This is the fixed foot of a robot's neck. It joins the turret's bearing and actuator to the floor plate. Heights are in mm from the plate's top; angles run from +x, with +y to the rear.

- Plate: six M5 screws from below on a 110 circle, from 0°; two 4 mm dowels on it at 270° and 30°.
- Foot at most 126 across.
- Crossed roller bearing 50 x 80 x 13, lower face at 73. A retainer, 96 across, clamps its outer ring with six M3 screws on an 88 circle, from 0°.
- Actuator 88 x 40, mounting face up at 64: spigot 58, six M4 on a 70 circle from 30°, a 4 mm pin on it at 0°. It goes in from below.
- Leads enter from the rear at height 19, through a liner 20 outside. Their clip takes an M3 screw at (9, 55).
- Tilting moment 22 N m held, 45 N m peak.
- 100 a year.

Everything that must run true here is round, so the part is turned from hollow 6061-T6 bar. The bearing seat and the actuator's bore share one axis.

The body is 96 mm outside and 89 mm inside, which leaves 0.5 mm round the actuator. Its section modulus is about 22,700 mm3, and a fifth less at the lead port, so 45 N m gives under 3 MPa. Fit, not strength, sets the wall. Round the bearing it is 8 mm thick and takes the M3 threads.

A 9 mm web separates actuator and bearing. The actuator's screw heads sink 5 mm into it, under the bearing. The rim ends 0.15 mm below the bearing's top, so the retainer clamps the ring and not the pedestal.

The 58 mm bore centres the actuator. Its pin stands in a radial slot, which only sets the angle, so no distance between two close fits has to match. The flange is 124 x 8 mm, tapped for the screws from below. The lead port sits just above it.

The part in CadQuery (millimetres):

```python
"""Pedestal."""

import cadquery as cq

TURRET_SCREWS, TURRET_PIN = (6, 4, 70), 0
DOWEL = (4, 10)
SLOT_TRAVEL = 1
LEAD_IN = 0.5
SLEW, SLEW_PINCH = (50, 80, 13), 0.15  # crossed roller bearing RB 5013; both rings stand proud of their seats, and are clamped
PEDESTAL_D, PEDESTAL_BORE, PEDESTAL_FLANGE, PEDESTAL_CIRCLE = 96, 89, (124, 8), 110
WEB_Z = 64
WEB_T = 9
WEB_BORE = 58
WEB_RELIEF = (66, 1)
PEDESTAL_PORT = (20, 19)
PEDESTAL_H = WEB_Z + WEB_T + SLEW[2] - SLEW_PINCH
RETAINER_CIRCLE = 88
P_CLIP_FOOT = (9, 2)
PEDESTAL_CLIP_Y = 55
CLEAR = {3: 3.4, 4: 4.5, 5: 5.5, 6: 6.6, 8: 9}
TAP_DRILL = {3: 2.5, 4: 3.3, 5: 4.2, 6: 5, 8: 6.8}
PITCH = {3: 0.5, 4: 0.7, 5: 0.8, 6: 1, 8: 1.25, 16: 1}
TAP_RUN_OUT = 3  # in pitches

SEAT_Z = WEB_Z + WEB_T
PEDESTAL_PROFILE = [
    (PEDESTAL_BORE / 2 + LEAD_IN, 0), (PEDESTAL_FLANGE[0] / 2, 0), (PEDESTAL_FLANGE[0] / 2, PEDESTAL_FLANGE[1]), (PEDESTAL_D / 2, PEDESTAL_FLANGE[1]),
    (PEDESTAL_D / 2, PEDESTAL_H), (SLEW[1] / 2 + LEAD_IN, PEDESTAL_H), (SLEW[1] / 2, PEDESTAL_H - LEAD_IN), (SLEW[1] / 2, SEAT_Z), (WEB_RELIEF[0] / 2, SEAT_Z),
    (WEB_RELIEF[0] / 2, SEAT_Z - WEB_RELIEF[1]), (WEB_BORE / 2, SEAT_Z - WEB_RELIEF[1]), (WEB_BORE / 2, WEB_Z + LEAD_IN), (WEB_BORE / 2 + LEAD_IN, WEB_Z),
    (PEDESTAL_BORE / 2, WEB_Z), (PEDESTAL_BORE / 2, LEAD_IN)]
SUNK_DEPTH = 5  # of the counterbores under the bearing


def level(z):
    return cq.Workplane("XY", origin=(0, 0, z))


pedestal = cq.Workplane("XZ").polyline(PEDESTAL_PROFILE).close().revolve(360, (0, 0), (0, 1))

# flange: tapped holes, dowels and the clip's screw
screws = level(0).polarArray(PEDESTAL_CIRCLE / 2, 0, 360, 6).circle(5 / 2).extrude(PEDESTAL_FLANGE[1])
dowels = level(0).polarArray(PEDESTAL_CIRCLE / 2, 270, 120, 2).circle(DOWEL[0] / 2).extrude(PEDESTAL_FLANGE[1])
clip = level(0).center(P_CLIP_FOOT[0], PEDESTAL_CLIP_Y).circle(3 / 2).extrude(PEDESTAL_FLANGE[1])
pedestal = pedestal.cut(screws).cut(dowels).cut(clip)

# web: counterbored screws of the turret's drive, and the slot for its pin
count, size, circle = TURRET_SCREWS
heads = level(SEAT_Z).polarArray(circle / 2, 30, 360, count).circle(7.5 / 2).extrude(-SUNK_DEPTH)
shanks = level(SEAT_Z).polarArray(circle / 2, 30, 360, count).circle(CLEAR[size] / 2).extrude(-WEB_T)
pin_head = level(SEAT_Z).center(circle / 2, 0).circle(7.5 / 2).extrude(-SUNK_DEPTH)
pin_slot = level(SEAT_Z - SUNK_DEPTH).center(circle / 2, 0).slot2D(size + SLOT_TRAVEL, size).extrude(-(WEB_T - SUNK_DEPTH))
pin = pin_head.union(pin_slot).rotate((0, 0, 0), (0, 0, 1), TURRET_PIN)
pedestal = pedestal.cut(heads).cut(shanks).cut(pin)

# rim: blind tapped holes for the retainer
threads = level(PEDESTAL_H).polarArray(RETAINER_CIRCLE / 2, 0, 360, 6).circle(3 / 2).extrude(-7)
tap_drills = level(PEDESTAL_H).polarArray(RETAINER_CIRCLE / 2, 0, 360, 6).circle(TAP_DRILL[3] / 2).extrude(-(7 + TAP_RUN_OUT * PITCH[3]))
pedestal = pedestal.cut(threads).cut(tap_drills)

# port through the wall
port = cq.Workplane("XZ", origin=(0, PEDESTAL_D / 2, PEDESTAL_PORT[1])).circle(PEDESTAL_PORT[0] / 2).extrude(8)
pedestal = pedestal.cut(port)

result = pedestal
```
